Two stacked ring magnets, 57.5 mm outside and 39 mm in bore, need an upper pole that leads their field in to a vacuum gauge's sensor tube, carries the electronics and lets the removable head go on one way only. Around the tube's axis, with its alignment groove at 0°, the tube is 29.8 mm in diameter and the groove 4 mm wide with its floor at 13.4 mm; M2 tie rods stand on a 36.5 mm circle at 45, 135, 225 and 315°, and pillars of 4.2 mm diameter at 20.5 mm radius and -11° and 191°, and at 23.5 mm and 90°. A hand pulling on the cover puts up to 50 N through the first two pillars; the plate stays in room air, outside the vacuum, at 5 to 60 °C, and 5,000 are needed a year.

The field needs iron, so the pole is mild steel, DC01, and zinc plated against rust in the room air.

It is a 57.5 mm disc, as wide as the magnets. The 30 mm bore comes within 0.1 mm of the tube, so the field crosses little air on its way in. One key, 3.6 mm wide, projects 1.4 mm into the bore. It runs in the groove with 0.2 mm on each side and at the floor, and a single key allows a single position.

Everything is flat, so one die stamps the outline, bore, key and holes from 2 mm sheet. The smallest holes, 2.2 mm for the tie rods, stay wider than the sheet is thick, which spares the punches. They leave 2.15 mm of steel to the bore.

Three 4.2 mm holes take the pillars, which are pressed in and clinched. A 50 N pull puts 25 N on each of the two loaded ones.

The part in build123d (millimetres):

```python
"""Pole plate."""

import math
from build123d import *

RIDGE_D = 30.8
KEYWAY_W, KEYWAY_R, KEY_PLAY = 4, 13.4, 0.2
M2_CLEAR = 2.2
TIE_CIRCLE = 36.5
POLE_D = 57.5
POLE_BORE = 30
POLE_T = 2
MOUTH_D = RIDGE_D + KEY_PLAY
COLUMN_PLACES = ((20.5, -11), (20.5, 191), (23.5, 90))
PILLAR_D = 4.2


def polar(radius, angle):
    return radius * math.cos(math.radians(angle)), radius * math.sin(math.radians(angle))


DIAGONALS = (45, 135, 225, 315)
TIES = [polar(TIE_CIRCLE / 2, a) for a in DIAGONALS]
COLUMNS = [polar(*place) for place in COLUMN_PLACES]


def ring(outside, bore, length):
    with BuildPart() as solid:
        with BuildSketch():
            Circle(outside / 2)
            Circle(bore / 2, mode=Mode.SUBTRACT)
        extrude(amount=length)
    return solid.part


def make_pole_washer(bore=MOUTH_D):
    with BuildPart() as washer:
        add(ring(POLE_D, bore, POLE_T))
        with Locations(*TIES):
            Hole(M2_CLEAR / 2)
        with BuildSketch():  # the key for the tube's alignment groove
            with Locations((KEYWAY_R + KEY_PLAY, 0)):
                RectangleRounded(KEYWAY_W, KEYWAY_W - 2 * KEY_PLAY, 0.5, align=(Align.MIN, Align.CENTER))
        extrude(amount=POLE_T)
    return washer.part


with BuildPart() as plate:
    add(make_pole_washer(POLE_BORE))
    with Locations(*COLUMNS):
        Hole(PILLAR_D / 2)

result = plate.part
```
